- Covers three service openings in the flat deck of a site machine, above fuses and vacuum switches. It is taken off by hand for service.
- Datum: centre of the group of openings, x along the machine, y across.
- Openings: one of 140 × 136 in the middle, and one on each side from y 80 to 128, also 140 long.
- Fixing points in the deck: M5 nuts at x ±72, y ±140, each with a spacer 10 in diameter and 2 high.
- A foam gasket 3 thick lies on the deck and must be squeezed evenly to 2.
- Rain, dust, and now and then a tool or a knee on top.
- 150 a year.

An even squeeze on the foam matters most here, because the screws stand 280 mm apart across the machine and nothing presses in between. A thin sheet would bow up there. I use 6 mm plate and make it aluminium 5052: at 165 × 300 mm it weighs 0.8 kg, where steel would weigh 2.3 kg, and it is lifted off by hand.

The plate reaches 22 mm past the outer openings, which leaves a continuous sealing rim, and the screws pass through that rim. Four 5.5 mm holes clear the M5 screws. The spacers set the height, so the lid needs no step or flange and stays a flat laser-cut blank.

The corners have a radius of 10 mm. The upper edge is rounded to 3 mm afterwards, so that it does not catch sleeves or leads.

The model, in build123d:

```python
"""Lid. The centre of the openings, the brief's datum, lies at x = -475, y = 0 here, as x counts from the machine's front axle; the underside is at z = 0."""

import math
from build123d import *

LID_X, LID_L, LID_W, LID_T, LID_EDGE = -475, 165, 300, 6, 3
LID_SCREWS = [(LID_X + i * 72, j * 140) for i in (-1, 1) for j in (-1, 1)]
CLEAR = {3: 3.4, 4: 4.5, 5: 5.5, 6: 6.6, 8: 9, 10: 11, 12: 13}


def outline(corners, mode=Mode.ADD):
    """A polygon in the open sketch; a corner's third number is its radius."""
    points, stops, edges = [Vector(c[0], c[1]) for c in corners], [], []
    for k, (here, corner) in enumerate(zip(points, corners)):
        back, ahead = (points[k - 1] - here).normalized(), (points[(k + 1) % len(points)] - here).normalized()
        radius, half = corner[2] if len(corner) > 2 else 0, math.radians(back.get_angle(ahead)) / 2
        run = radius / math.tan(half)
        stops.append((here + back * run, here + ahead * run, here + (back + ahead).normalized() * (radius / math.sin(half) - radius) if radius else None))
    for before, (start, end, middle) in zip(stops[-1:] + stops, stops):
        if (start - before[1]).length > 1e-6:
            edges.append(Edge.make_line(before[1], start))
        if middle is not None:
            edges.append(Edge.make_three_point_arc(start, middle, end))
    face = Face(Wire(edges))
    add(face if face.normal_at().Z > 0 else -face, mode=mode)


def window(x0, x1, y0, y1, radius=0, mode=Mode.SUBTRACT):
    outline([(x0, y0, radius), (x1, y0, radius), (x1, y1, radius), (x0, y1, radius)], mode)


def panel(x0, x1, y0, y1, radius=0):
    window(x0, x1, y0, y1, radius, Mode.ADD)


def holes(d, *places):
    with Locations(*places):
        Circle(d / 2, mode=Mode.SUBTRACT)


def lid_outline(inset=0):
    panel(LID_X - LID_L / 2 + inset, LID_X + LID_L / 2 - inset, inset - LID_W / 2, LID_W / 2 - inset, 10 - inset)


with BuildPart() as lid:
    with BuildSketch():
        lid_outline()
        holes(CLEAR[5], *LID_SCREWS)
    extrude(amount=LID_T)
    fillet(lid.faces().sort_by(Axis.Z)[-1].outer_wire().edges(), LID_EDGE)

result = lid.part
```
